- Job: first driver in a hobby servo's gear train, on the motor shaft.
- Heights from the motor's front face, in mm.
- Shaft: 1 dia with a flat leaving 0.8, the flat running from 0.5 to the shaft's end at 2.1.
- Driven wheel: 48 teeth, module 0.2, 20° pressure angle, profile shift -0.35, tip 9.82 across. Its axis is 5.72 away and its teeth lie between 1.25 and 2.15. The reduction is 5.33:1.
- Chamber: 3.4 across, from 0.45 to 2.3, open toward the wheel.
- Duty: 19,000 rpm, 2.4 mN m at worst, reversing, greased, in damp air.
- Quantity: 200,000 a year.

A 5.33:1 reduction into 48 teeth fixes the count at nine. So few teeth would be undercut at the root, so the profile is shifted out by 0.35 modules, which gives a tip diameter of 2.32 mm.

The shaft takes most of the middle. With a D bore of 0.98 mm, only (1.42 - 0.98) / 2 = 0.22 mm is left under the tooth roots. PA6 is tough enough to be pressed over the shaft at that thickness, and the flat carries the torque.

A plain hub, 2.6 mm across and 0.55 mm high, backs the press fit at the end that goes on first. It stops 0.2 mm below the wheel, which it would otherwise hit.

The pinion is injection moulded and gated at the hub's rim, clear of the teeth. A cone at the bore's mouth leads the shaft in. The pinion's length of 1.65 mm reaches the top of the wheel's face.

The part in FreeCAD (millimetres):

```python
"""Pinion, hub down; z = 0 is the hub's lower end, 0.5 above the motor's front face."""

import math
import FreeCAD as App
import Part
from FreeCAD import Vector

lead_in = 0.3
stages = [(0.2, 9, 48), (0.2, 12, 48), (0.4, 7, 23), (0.4, 8, 23)]
tooth_forms = [(20, 0.35, 0.95, 0.9, 0.05), (20, 0.3, 1, 0.9, 0.04), (22.5, 0.35, 0.9, 0.9, 0.03), (22.5, 0.1, 1, 0.75, 0.03)]
tip_plays = [0.4, 0.25, 0.25, 0.25]  # in modules; the first stage has the deep roots of fine-pitch gears (DIN 58400)
pin_lead_in = 0.15
motor_shaft_d = 1
motor_shaft_flat = 0.8
pinion_l = 1.65
pinion_hub_d = 2.6
pinion_hub_l = 0.55
pinion_grip = 0.02


def polar(r, angle):
    return Vector(r * math.cos(math.radians(angle)), r * math.sin(math.radians(angle)), 0)


def keyed(d, flat, length):
    """A cylinder with one flat."""
    beyond_flat = Part.makeBox(d, 2 * d, length, Vector(flat - d / 2, -d, 0))
    return Part.makeCylinder(d / 2, length).cut(beyond_flat)


def teeth(module, count, pressure_angle, profile_shift, addendum, dedendum, backlash, phase):
    """An involute gear in plan, with round roots; phase is the first tooth's place, in pitches."""
    alpha, pitch_r = math.radians(pressure_angle), module * count / 2
    base_r = pitch_r * math.cos(alpha)
    root_r, tip_r = pitch_r + module * (profile_shift - dedendum), pitch_r + module * (profile_shift + addendum)
    foot_r = max(base_r, root_r + 0.3 * module)
    thickness = module * (math.pi / 2 + 2 * profile_shift * math.tan(alpha)) - backlash

    def half(r):
        roll = math.acos(base_r / r)
        return math.degrees(thickness / (2 * pitch_r) + math.tan(alpha) - alpha - math.tan(roll) + roll)

    flank, step = (foot_r, (foot_r + tip_r) / 2, tip_r), 360 / count
    arcs = []
    for k in range(count):
        at = (k + phase) * step
        arcs.append(Part.Arc(*[polar(r, at - half(r)) for r in flank]))
        arcs.append(Part.Arc(polar(tip_r, at - half(tip_r)), polar(tip_r, at), polar(tip_r, at + half(tip_r))))
        arcs.append(Part.Arc(*[polar(r, at + half(r)) for r in reversed(flank)]))
        arcs.append(Part.Arc(polar(foot_r, at + half(foot_r)), polar(root_r, at + step / 2), polar(foot_r, at + step - half(foot_r))))
    return Part.Face(Part.Wire([arc.toShape() for arc in arcs]))


def pinion_teeth(stage):
    """One tooth lies on the line of centres, in a gap of its wheel."""
    (module, count, _), (angle, shift, addendum, wheel_addendum, _) = stages[stage], tooth_forms[stage]
    return teeth(module, count, angle, shift, addendum, wheel_addendum + tip_plays[stage], 0, count / 2)


pinion = Part.makeCylinder(pinion_hub_d / 2, pinion_hub_l)
pinion = pinion.fuse(pinion_teeth(0).extrude(Vector(0, 0, pinion_l))).removeSplitter()
# D bore for the motor's flat, with a lead-in
pinion = pinion.cut(keyed(motor_shaft_d - pinion_grip, motor_shaft_flat - pinion_grip, pinion_l))
pinion = pinion.cut(Part.makeCone(motor_shaft_d / 2 + pin_lead_in, motor_shaft_d / 2 - lead_in, pin_lead_in + lead_in))

result = pinion.removeSplitter()
Part.show(result)
```
